Design the carrier for a circuit board above a caster in a mobile robot's base. Datum: the caster's swivel axis, on the flat top of the steel tower over it; x points outboard, y to the robot's end.
- The board is 104 x 74 mm, centred at (-38, -11), with M3 fixing points at ±47 and ±32 from its own centre. Its underside is 14 mm above the datum.
- The tower top is a strip 32 mm wide and 104 long, turned 40° clockwise from x, widened to 62 x 48 in the middle.
- Four M6 screws hold the caster from above, at ±22 along and ±15 across that strip. They may pass through the carrier.
- The battery's side is at x = -94, the shell's inner face at x = 58. The same carrier also sits over a front caster, where the drive's gear case ends at y = -52.
- Load: the board, under 0.3 kg, with jolts from 3 mm floor steps.
- Quantity: 1,600 a year.

Nothing here needs a bend: the tower top is flat and the board lies parallel to it. A laser-cut blank of 2 mm mild steel, zinc-plated, is enough for 0.3 kg.

The outline joins two shapes. A 106 x 76 mm plate backs the board with 1 mm to spare all round, and a 62 x 48 mm plate with 9 mm corners, turned 40°, covers the tower's middle. The caster's own M6 screws clamp the tray, so it adds no screws to the frame. Four 4.2 mm holes take pressed-in M3 standoffs that hold the board 14 mm up.

The caster screws set the turned plate's width. They stand 15 mm off its middle, and a strip 32 mm wide, like the tower's ends, is only 16 mm to its edge, so all four 6.6 mm holes break out of it. The board plate closes two of them, and the other two stay open notches. At such notches the 10 mm screw heads lose about 40% and 30% of their seat, all on one side, so they can tilt, dig into the sheet and work loose, and these screws hold the caster. The tower is 48 mm wide here, and at the same width the tray closes all four holes, with at least 5.7 mm of metal to the edge.

CAD program (FreeCAD, mm):

```python
"""Board tray."""

import FreeCAD as App
import Part
from FreeCAD import Vector

CASTER_SKEW = 40
CASTER_SCREWS = [(x, y) for x in (-22, 22) for y in (-15, 15)]
CASTER_PLATE = (62, 48, 9)  # the tower's middle; its corners run round the caster screws
TRAY_T = 2
BOARD_L = 104
BOARD_W = 74
BOARD_CENTRE = (-38, -11)  # from the caster's axis
BOARD_HOLES = [(x, y) for x in (-47, 47) for y in (-32, 32)]
CLEAR = {3: 3.4, 4: 4.5, 5: 5.5, 6: 6.6, 8: 9}
CLINCH = {3: (4.2, 6.3, 1.5), 4: (5.4, 7.9, 2), 5: (6.4, 8.7, 2)}  # hole, body, height


def pad(w, h, r, x=0, y=0):
    box = Part.makeBox(w, h, TRAY_T, Vector(x - w / 2, y - h / 2, 0))
    corners = [e for e in box.Edges if e.BoundBox.ZLength > TRAY_T / 2]
    return box.makeFillet(r, corners)


def through(d, x, y):
    return Part.makeCylinder(d / 2, TRAY_T, Vector(x, y, 0))


def shifted(points, x=0, y=0):
    return [(px + x, py + y) for px, py in points]


board = pad(BOARD_L + 2, BOARD_W + 2, 6, *BOARD_CENTRE)
caster = pad(*CASTER_PLATE).rotated(Vector(0, 0, 0), Vector(0, 0, 1), -CASTER_SKEW)
tray = board.fuse(caster).removeSplitter()

skew = App.Rotation(Vector(0, 0, 1), -CASTER_SKEW)
screws = [skew.multVec(Vector(x, y, 0)) for x, y in CASTER_SCREWS]
holes = [through(CLEAR[6], q.x, q.y) for q in screws]
holes += [through(CLINCH[3][0], x, y) for x, y in shifted(BOARD_HOLES, *BOARD_CENTRE)]

result = tray.cut(holes)
Part.show(result)
```
